The sloping control face of a chiller encloses mains equipment and holds a display, power key, USB socket and filling point. In mm on the 45° slope, from the middle of its lower edge, a 105.5 x 67.5 display glass sits at (0, 56) with screws at (±58, 26 and 86) and its board 8.5 beneath the face, an 18.5 square key at (-116, 56) with its board 10 beneath the face and that board's screws 17 either side, and a 45 mm filler neck at (110, 56) up to 2 off centre, with a grommet for a 51 hole; a USB holder for a 15.4 x 7.4 cut-out faces forward, 7 below the edge. A steel wall lies parallel, 26 beneath the face, from 63 up the slope, turns vertical below that, and takes screws at (-174, -72 and 174, 95); side panels stand at x ±189.3 and end 40 above the lower edge, the lid, its top corners bevelled 8 across and 16 down, hooks behind the upper edge, 112 up, its sides start 84 behind the lower edge, and a film covers the face. A person may lean on it with 200 N downward; 2,000 a year.

Four openings, nine screw bosses and the supports behind them come out of one mould, which is why a tool pays at 2,000 a year. The material is ABS in its V0 grade, because the part helps to enclose mains equipment.

The wall is 3 mm. It would bend under a leaning hand, so four ribs behind it reach back to the steel wall and follow its knee. Of the 200 N, 141 N act square to the slope. Even if one rib took it all on its upper land of 1.6 x 32 mm, that would be 2.8 MPa. The ribs are 2 mm thick at the root, two thirds of the wall, to limit sink marks, and the film hides what remains.

The neck's hole is 51 mm, which leaves 3 mm all round for a neck that stands off centre. Display and key have 0.25 mm a side. The bosses are tapered and cored for self-tapping screws, all driven from behind, so no screw breaks the face where liquid is spilled.

The side walls close the cabinet between the side panels and the lid. Lower down, where the side panels cover them, 20 mm of depth is enough. Level with the side panels' top, walls of that depth would end 40 + 20 x √2 = 68 mm behind the lower edge, and the lid's sides start only at 84: a three-cornered hole of 16 x 16 mm would stand open on each side. So from 70 up the slope the walls step down to 33 mm, which would reach 40 + 33 x √2 = 87 mm, and they are cut off at 84, where the lid starts. The step is slanted at 45°, so that it leaves the mould. The walls have 1° of draft, which keeps them 0.16 mm inside the side panels; at 1.5° they would foul them by 0.05 mm.

The part in CadQuery (millimetres):

```python
"""Fascia."""

import math
import cadquery as cq

SIDES = (-1, 1)
HALF = 190.5
HEIGHT = 554
SKIN = 1.2
WALL_Y = 72
BEVEL = 8
TOP_BEVEL = 16
LIP_Y = 9
SLOPE_Z = 475
LIP_Z = 461
FASCIA_WALL = 3
FASCIA_DEEP = 20
SIDE_DEEP, SIDE_FROM = 33, 70  # the side walls' depth next to the lid, and where up the slope it begins
SLOPE = cq.Plane(origin=(0, LIP_Y, SLOPE_Z), xDir=(1, 0, 0), normal=(0, -1, 1))
BROW_Y = LIP_Y + HEIGHT - SLOPE_Z
BROW_LAND, BROW_LAND_SIZE = (0, BROW_Y + 8.4, HEIGHT), (358, 10, 4)  # a land in place of a feather edge
ROW, KEY_X, CAP_X = 56, -116, 110
SCREEN_GLASS = (105.5, 67.5)
SCREEN_DEEP = 8.5
KEY = 18.5
KEY_BOARD_Z = -10
USB_AT = (0, LIP_Y, 468)
USB = (15.4, 7.4)  # the cut-out
BOSS_DEEP, BOSS_ROW, BOSS_X = 26, 95, (-174, -72, 174)
RIB_X, RIB_T, RIB_DEEP = (-174, -72, 72, 174), 2, 46  # ribs lead a push on the fascia into the bulkhead
SCREEN_BOSSES = [(s * 58, ROW + t * 30) for s in SIDES for t in SIDES]
KEY_BOSS_X = 17
NECK_D = 45
NECK_HOLE = NECK_D + 6  # room for the moulded tank's scatter
PILOT = {3.5: 2.8, 2.9: 2.3}

cabinet = cq.Location(SLOPE).inverse


def fascia_form(inset):
    """The fascia's outer form, or its hollow."""
    half, draft = HALF - SKIN - 0.6 - inset, math.tan(math.radians(1))
    edge = [
        (half + (SIDE_DEEP - BEVEL) * draft, -SIDE_DEEP),
        (half, -BEVEL - 0.41 * inset),
        (half - BEVEL + 0.59 * inset, -inset),
    ]
    form = (
        cq.Workplane("XZ", origin=(0, -20, 0))
        .polyline(edge + [(-x, z) for x, z in edge[::-1]])
        .close()
        .extrude(-150)
    )
    # the cabinet's front, back, lip, top and bevelled top corners
    top = HALF - SKIN - BEVEL - inset * math.hypot(TOP_BEVEL, BEVEL) / TOP_BEVEL
    foot = top + (HEIGHT - LIP_Z) * BEVEL / TOP_BEVEL
    front = LIP_Y + inset
    envelope = (
        cq.Workplane("XZ", origin=(0, front, 0))
        .polyline([(-foot, LIP_Z), (foot, LIP_Z), (top, HEIGHT), (-top, HEIGHT)])
        .close()
        .extrude(-(BROW_Y + 5 - front))
    )
    return form.intersect(envelope.val().moved(cabinet))


def fascia_rib():
    """Its edge lies on the bulkhead, above and below the knee."""
    knee = (WALL_Y - LIP_Y - 0.1) * math.sqrt(2) - BOSS_DEEP
    tip = RIB_T / 2 - (RIB_DEEP - FASCIA_WALL) * math.tan(math.radians(0.5))
    foot = knee + BOSS_DEEP - RIB_DEEP
    section = (
        cq.Workplane("XZ")
        .polyline([(-RIB_T / 2, -FASCIA_WALL), (RIB_T / 2, -FASCIA_WALL), (tip, -RIB_DEEP), (-tip, -RIB_DEEP)])
        .close()
        .extrude(-2 * BOSS_ROW)
    )
    return (
        cq.Workplane("YZ")
        .polyline([
            (8, -FASCIA_WALL),
            (BOSS_ROW + 1, -FASCIA_WALL),
            (BOSS_ROW, -BOSS_DEEP),
            (knee, -BOSS_DEEP),
            (foot, -RIB_DEEP),
            (foot - 4, -RIB_DEEP),
        ])
        .close()
        .extrude(RIB_T, both=True)
        .intersect(section)
    )


fascia = fascia_form(0).cut(fascia_form(FASCIA_WALL))

# lower down, the side walls are shallower; the step is slanted to leave the mould
trim = (
    cq.Workplane("YZ")
    .polyline([
        (-20, -FASCIA_DEEP),
        (SIDE_FROM, -FASCIA_DEEP),
        (SIDE_FROM + SIDE_DEEP - FASCIA_DEEP, -SIDE_DEEP),
        (-20, -SIDE_DEEP),
    ])
    .close()
    .extrude(HALF, both=True)
)
fascia = fascia.cut(trim)

usb = cq.Workplane("XY").box(USB[0], 2 * FASCIA_WALL, USB[1]).translate(USB_AT)
fascia = fascia.cut(usb.val().moved(cabinet))
brow_land = cq.Workplane("XY").box(*BROW_LAND_SIZE).translate(BROW_LAND)
fascia = fascia.cut(brow_land.val().moved(cabinet))

for size, x in ((SCREEN_GLASS, 0), ((KEY, KEY), KEY_X)):
    window = (
        cq.Workplane("XY")
        .box(size[0] + 0.5, size[1] + 0.5, FASCIA_WALL)
        .edges("|Z")
        .fillet(1)
        .translate((x, ROW, -FASCIA_WALL / 2))
    )
    fascia = fascia.cut(window)

neck = cq.Workplane("XY").center(CAP_X, ROW).circle(NECK_HOLE / 2).extrude(-FASCIA_WALL)
fascia = fascia.cut(neck)

rib = fascia_rib()
for x in RIB_X:
    fascia = fascia.union(rib.translate((x, 0, 0)))

for places, deep, screw, floor in (
    ([(x, BOSS_ROW) for x in BOSS_X], BOSS_DEEP, 3.5, 3),
    (SCREEN_BOSSES, SCREEN_DEEP, 2.9, 1.5),
    ([(KEY_X + s * KEY_BOSS_X, ROW) for s in SIDES], -KEY_BOARD_Z, 2.9, 2.5),
):
    for x, y in places:
        at = cq.Vector(x, y, -deep)
        boss = cq.Solid.makeCone(screw + 0.1, screw + 0.1 + (deep - FASCIA_WALL) / 80, deep - FASCIA_WALL, at)
        pilot = cq.Solid.makeCone(PILOT[screw] / 2, PILOT[screw] / 2 - deep / 100, deep - floor, at)
        fascia = fascia.union(boss).cut(pilot)

result = fascia
```
